A toy mouse is driven through this axle, which turns both ways at about 740 rpm in greased 2.08 mm seats in two plastic walls, 10.8 to 12 mm either side of the mouse's middle. Two wheels press on from the ends, with tyres centred 14 mm from the middle and blind 1.98 mm bores whose floors lie 14.7 mm out; a 3 mm long gear hub with a 2.28 mm bore goes on from one end and must sit from 1.4 mm on that side of the middle to 1.6 mm beyond it. The gear brings up to 5.4 mN·m, a cat's pounce can put 50 N on each tyre, and the yearly need is 100,000.

The seats and the wheels' bores call for a 2 mm axle, and the pounce is the load to check it by. 50 N acts 2.6 mm outside the middle of each wall, so the bending stress is 130 N·mm / 0.785 mm³ = 166 MPa. Drawn low-carbon wire yields at around 300 MPa.

At this volume the axle is headed from wire, which forms its collar without turning waste. The collar is 2.9 mm across and 0.75 mm long, and gives the gear a positive stop. Ahead of it the seat is raised to 2.3 mm, so that the gear slides freely over the wheel's seat and grips only in its last 3 mm. A short ramp leads it on.

The length is 29.4 mm, exactly between the floors of the two wheel bores. Both wheels are pressed until they bottom, and that fixes the track and the end play with no gauge. The ends are chamfered 0.3 mm to enter the bores. The hub seats are knurled to carry the torque.

The part in FreeCAD (millimetres):

```python
"""Rear axle, along z. The gear goes on from the end at z = 0; the mouse's middle is at z = 14.7."""

import FreeCAD as App
import Part
from FreeCAD import Vector

TYRE_W = 3.0
TRACK = 28.0
AXLE_D = 2.0
AXLE_CHAMFER = 0.3
COLLAR = (2.9, 0.75)
HUB_FLOOR, GEAR_SEAT_D = 0.8, 2.3  # the axle bottoms in both wheels; its gear passes over the wheels' knurls
AXLE_L = TRACK + TYRE_W - 2 * HUB_FLOOR
AXLE_GEAR_Y = 1.4
AXLE_GEAR_L = 3.0
GEAR_SEAT = AXLE_L / 2 - AXLE_GEAR_Y


def axle_profile(length, collar, seat=None):
    """Radius and height of an axle's corners. It has a collar for a hub to stop on, and before that a raised seat if one is given."""
    r, c, raised = AXLE_D / 2, AXLE_CHAMFER, GEAR_SEAT_D / 2
    before = [(r, seat - 0.1), (raised, seat + 0.2), (raised, collar)] if seat else [(r, collar)]
    return [(0, 0), (r - c, 0), (r, c), *before, (COLLAR[0] / 2, collar), (COLLAR[0] / 2, collar + COLLAR[1]), (r, collar + COLLAR[1]), (r, length - c), (r - c, length), (0, length)]


REAR_AXLE = axle_profile(AXLE_L, GEAR_SEAT + AXLE_GEAR_L, GEAR_SEAT)

# knurled under each hub, and drawn smooth
points = [Vector(r, 0, z) for r, z in REAR_AXLE]
profile = Part.Face(Part.makePolygon(points + points[:1]))
piece = profile.revolve(Vector(0, 0, 0), Vector(0, 0, 1), 360)

result = piece
Part.show(result)
```
